The water cannon turns on this hollow fixed post. Datum is the seat of the lower bearing, z up.

Below, the post joins an aluminium flange with a bore of 128, whose top lies at z = -116.3. From z = 0 it carries a bearing 130 × 160 × 15, a worm wheel 30 wide with a bore of 130 and an 8 × 7 × 28 key, and a second such bearing. An M128 × 1.5 nut, 12 high, clamps them. Above z = 73 a turning socket with a bore of 126 runs on a 119 × 4 O-ring, up to z = 88.

The turning housing hangs to z = -8 with a bore of 150. Its two stop lugs sweep radii of 78 to 92, and must meet the 16 mm head of a fixed M10 screw at z = -22.

Loads: 9.05 kN sideways at z = 305, and water at 1.6 MPa. Twenty a year.

Bearing seat, thread and seal land must share one axis, so post and spigot are one turned piece of 6061-T6. The only weld is at the flange, 116 mm below the bearing shoulder. A weld close to the shoulder would soften it.

The outside is 152, drops to 142 inside the housing's lip, and seats the bearings at 129.93. The bore narrows from 128 to 110 to leave metal under the seat. A round relief of 1.5 at the shoulder lets the bearing sit flat. It leaves 126.9 outside, where the bending stress is highest: 9.05 kN × 305 mm / 87,500 mm³ = 32 MPa, against a yield of about 240. The weakest section is the weld: 9.05 kN × 421 mm / 171,400 mm³ = 22 MPa if it goes through the whole wall of 12, against about 110 in the softened metal.

The O-ring groove lies at z = 80, above the nut's thread. The stop screw has a spot face and a blind hole 15 deep. The wall there is 20.4, so 5.4 mm stays between the thread and the water.

The part in CadQuery (millimetres):

```python
"""Pedestal."""

import cadquery as cq

FLANGE_T = 22
FLANGE_GAP = 1.7
PEDESTAL_T = 25
RISER_TOP = 855
SLEW_Z = 1020
STOP_SCREW_Z = -22
STOP_SEAT = (18, 0.6)
PIPE_D = 152
PIPE_WALL = 12
SPIGOT_D = 130
SPIGOT_BORE = 110
SPIGOT_L = 86.5
RELIEF_R = 1.5
NUT_THREAD = 128
NUT_H = 12
RACE_W = 15
WHEEL_W = 30
WHEEL_KEY_L = 28
SPIGOT_SEAT = SPIGOT_D - 0.07
SEAL_BORE = 126
CASE_LIP = 8
WORM_Z = RACE_W + WHEEL_W / 2


def section(points):
    """Half the section of a round piece, from corners (diameter, z), or (diameter, z, chamfer)."""
    flat, corners = [cq.Vector(p[0] / 2, p[1]) for p in points], []
    for k, p in enumerate(points):
        ways = [(flat[j % len(flat)] - flat[k]).normalized() for j in (k - 1, k + 1)]
        corners += [flat[k] + w * p[2] for w in ways] if len(p) > 2 else [flat[k]]
    return cq.Workplane("XZ").polyline([(c.x, c.y) for c in corners]).close()


def clip_groove(d, root, start, width):
    return [(d, start), (root, start), (root, start + width), (d, start + width)]


PIPE_BORE = PIPE_D - 2 * PIPE_WALL
PEDESTAL_Z = RISER_TOP + FLANGE_T + FLANGE_GAP
STACK_Z, SEAL_Z = 2 * RACE_W + WHEEL_W, 80
NUT_TOP, SEAL_LAND_D = STACK_Z + NUT_H, SEAL_BORE - 0.2
PEDESTAL_FOOT = PEDESTAL_Z + PEDESTAL_T - SLEW_Z


def spigot_blank(foot, neck):
    """From its welded end at foot; the bore narrows until neck."""
    return section([
        (PIPE_BORE, foot), (PIPE_D, foot), (PIPE_D, -CASE_LIP - 4), (142, -CASE_LIP - 4), (142, 0, 0.5),
        (SPIGOT_SEAT, 0), (SPIGOT_SEAT, STACK_Z - 0.5, 0.5),
        (SEAL_LAND_D, STACK_Z - 0.5), (SEAL_LAND_D, STACK_Z + 2),
        (NUT_THREAD, STACK_Z + 2), (NUT_THREAD, NUT_TOP, 0.8), (SEAL_LAND_D, NUT_TOP),
        *seal_groove(SEAL_LAND_D, SEAL_BORE, 4, SEAL_Z),
        (SEAL_LAND_D, SPIGOT_L, 1), (SPIGOT_BORE, SPIGOT_L, 1), (SPIGOT_BORE, neck),
    ]).revolve(360, (0, 0), (0, 1))


def spigot_cuts(body):
    """A round relief at the shoulder, and the wheel's keyway."""
    root = SPIGOT_SEAT / 2 - RELIEF_R
    relief = (
        cq.Workplane("XZ")
        .moveTo(root + RELIEF_R, 0)
        .lineTo(root + 5, 0)
        .lineTo(root + 5, 2 * RELIEF_R)
        .lineTo(root + RELIEF_R, 2 * RELIEF_R)
        .threePointArc((root, RELIEF_R), (root + RELIEF_R, 0))
        .close()
        .revolve(360, (0, 0), (0, 1))
    )
    keyway = cq.Workplane("YZ", origin=(SPIGOT_D / 2 - 3.5, 0, WORM_Z)).slot2D(WHEEL_KEY_L, 8, 90).extrude(10)
    return body.cut(relief).cut(keyway)


PEDESTAL_ENDS = (PEDESTAL_FOOT, -40)
STOP_FACE, STOP_HOLE = (PIPE_D / 2 - STOP_SEAT[1], 0, STOP_SCREW_Z), 15  # the hole is blind


def make_pedestal():
    # one piece with the slew spigot, whose shoulder thus lies far from the weld and keeps its temper
    stop_face = cq.Workplane("YZ", origin=STOP_FACE)
    seat = stop_face.circle(STOP_SEAT[0] / 2).extrude(2 * STOP_SEAT[1])
    hole = cq.Workplane("YZ", origin=STOP_FACE).circle(10 / 2).extrude(-STOP_HOLE)
    return spigot_cuts(spigot_blank(*PEDESTAL_ENDS)).cut(seat).cut(hole)


GROOVE = {4: 5, 3: 3.9, 2: 2.6}


def seal_groove(d, bore, cord, z):
    """A groove about z, in a diameter that runs in that bore."""
    return clip_groove(d, bore - 1.6 * cord, z - GROOVE[cord] / 2, GROOVE[cord])


result = make_pedestal()
```
